A toy quadcopter of about 7 g hovers on four of these small rotors, two turning each way. This one turns clockwise seen from above. Heights are from the top of the collar that the motor shaft comes through.

- Shaft: 0.7 mm across, its end 2.8 mm up. The collar has a well 2.5 mm across and 0.25 mm deep round it.
- Neighbouring shafts are 22 mm apart and carry rotors of the same diameter; the discs must not touch.
- Thrust: 18 mN at about 50,000 rpm, for no more than 0.05 mN m.
- Top speed: 70,000 rpm.
- Customers fit it by hand with at most 15 N, and it must not rub on the collar once pushed home.
- It hits walls and furniture indoors.
- Quantity: 400,000 a year.

With shafts 22 mm apart I take 21 mm across, which leaves 1 mm between discs. At 833 turns a second and a thrust coefficient of 0.11 that gives 0.11 × 1.2 × 833² × 0.021⁴ = 18 mN.

Nylon, injection moulded, takes the knocks. The two blades are cambered plates, 3.5 mm wide at most, with pitch falling from 26° at the root to 10° at the tip. They thin from 0.7 mm to 0.3. At 70,000 rpm each blade, 0.013 g centred 5.5 mm out, pulls on its root with about 4 N; over roughly 1 mm² that is 4 MPa, which nylon bears easily.

The bore has three flats, 0.035 mm tight on the shaft. They give more easily than a full round bore, and I estimate 10 N to push it on, to be tested. A cone leads the shaft in. A step stops the hub on the shaft's end, with its stem still 0.2 mm above the collar.

The part in CadQuery (millimetres):

```python
"""Propeller CW. z = 0 is the plane of its blades, 1.6 above the top of the collar.

MOTOR_Z, MOTOR_TOP and BLADE_Z are heights in the whole quadcopter, where the top of the collar is at 16.2.
"""

import math
import cadquery as cq

MOTOR_L = 11
MOTOR_Z = 3.5
MOTOR_TOP = MOTOR_Z + MOTOR_L
SHAFT_D = 0.7
SHAFT_OUT = 4.5
BLADE_Z, PROP_R = 17.8, 10.5
HUB_R, HUB_TOP, HUB_BAND, HUB_CROWN_R = 1.3, 1.8, 0.8, 0.6
STEM_R, STEM_END = 1, -1.4
HUB_GRIP_D, HUB_LOBE_R = SHAFT_D - 0.035, 0.25  # a three-lobed bore: its flats grip the shaft, and a finger pushes it on with about 10 N
HUB_MOUTH_D, HUB_MOUTH_L, HUB_VENT_D = 1, 1.5, 0.4  # lead-in
SHAFT_END = MOTOR_TOP + SHAFT_OUT - BLADE_Z  # a step in the bore stops the propeller here, clear of the collar
BLADE_NOSE_T, BLADE_TAIL_T = 0.3, 0.22
BLADE_CAMBER_R = 6.5  # of the mean line: 6 % of camber at three quarters of the radius
BLADE_ROWS = [(0.8, 1.4, 26, 0.7), (1.8, 1.9, 25, 0.7), (3, 2.7, 22, 0.65), (4.4, 3.3, 18, 0.6), (6, 3.5, 15, 0.55),
              (7.6, 3.3, 13, 0.45), (9, 2.7, 11, 0.4), (9.9, 2, 10, 0.35), (10.3, 1.4, 10, 0.3), (PROP_R, 0.8, 10, 0.3)]


def mean_line(pitch, hand, y):
    """Height of the blade's middle at y across it: pitched, and arched."""
    return hand * y * math.tan(math.radians(pitch)) - y ** 2 / (2 * BLADE_CAMBER_R)


def blade_section(row, hand):
    """A cambered plate, thinned to both edges."""
    radius, chord, pitch, thick = row
    stations = [(hand * chord / 2, BLADE_NOSE_T), (hand * chord / 6, thick), (-hand * chord / 6, thick), (-hand * chord / 2, BLADE_TAIL_T)]
    upper, lower = ([(y, mean_line(pitch, hand, y) + side * t / 2) for y, t in stations] for side in (1, -1))
    return (
        cq.Workplane("YZ", origin=(radius, 0, 0))
        .spline(upper)
        .lineTo(*lower[-1])
        .spline(lower[-2::-1], includeCurrent=True)
        .close()
        .val()
    )


def hub_bore():
    lobes = (
        cq.Workplane("XY", origin=(0, 0, STEM_END))
        .polygon(3, HUB_GRIP_D / math.cos(math.pi / 3))
        .extrude(SHAFT_END - STEM_END)
        .edges("|Z")
        .fillet(HUB_LOBE_R)
    )
    mouth = cq.Solid.makeCone(HUB_MOUTH_D / 2, HUB_VENT_D / 2, HUB_MOUTH_L, cq.Vector(0, 0, STEM_END))
    vent = cq.Workplane("XY").circle(HUB_VENT_D / 2).extrude(HUB_TOP)
    return lobes.union(cq.Workplane(obj=mouth)).union(vent)


hand = -1

blade = cq.Workplane(obj=cq.Solid.makeLoft([blade_section(row, hand) for row in BLADE_ROWS]))

# the crown's arc leaves the band along (-0.1, 1)
crown_x, crown_z = HUB_CROWN_R - HUB_R, HUB_TOP - HUB_BAND
crown_bulge = math.tan((math.atan2(crown_z, crown_x) - math.atan2(1, -0.1)) / 2) / 2
crown_mid = (HUB_R + crown_x / 2 + crown_bulge * crown_z, HUB_BAND + crown_z / 2 - crown_bulge * crown_x)

hub = (
    cq.Workplane("XZ")
    .moveTo(HUB_CROWN_R, HUB_TOP)
    .lineTo(0, HUB_TOP)
    .lineTo(0, STEM_END)
    .lineTo(STEM_R, STEM_END)
    .lineTo(STEM_R + 0.03, -HUB_BAND - 0.15)
    .lineTo(HUB_R, -HUB_BAND)
    .lineTo(HUB_R, HUB_BAND)
    .threePointArc(crown_mid, (HUB_CROWN_R, HUB_TOP))
    .close()
    .revolve(360, (0, 0), (0, 1))
)

result = (
    hub
    .union(blade)
    .union(blade.rotate((0, 0, 0), (0, 0, 1), 180))
    .cut(hub_bore())
)
```
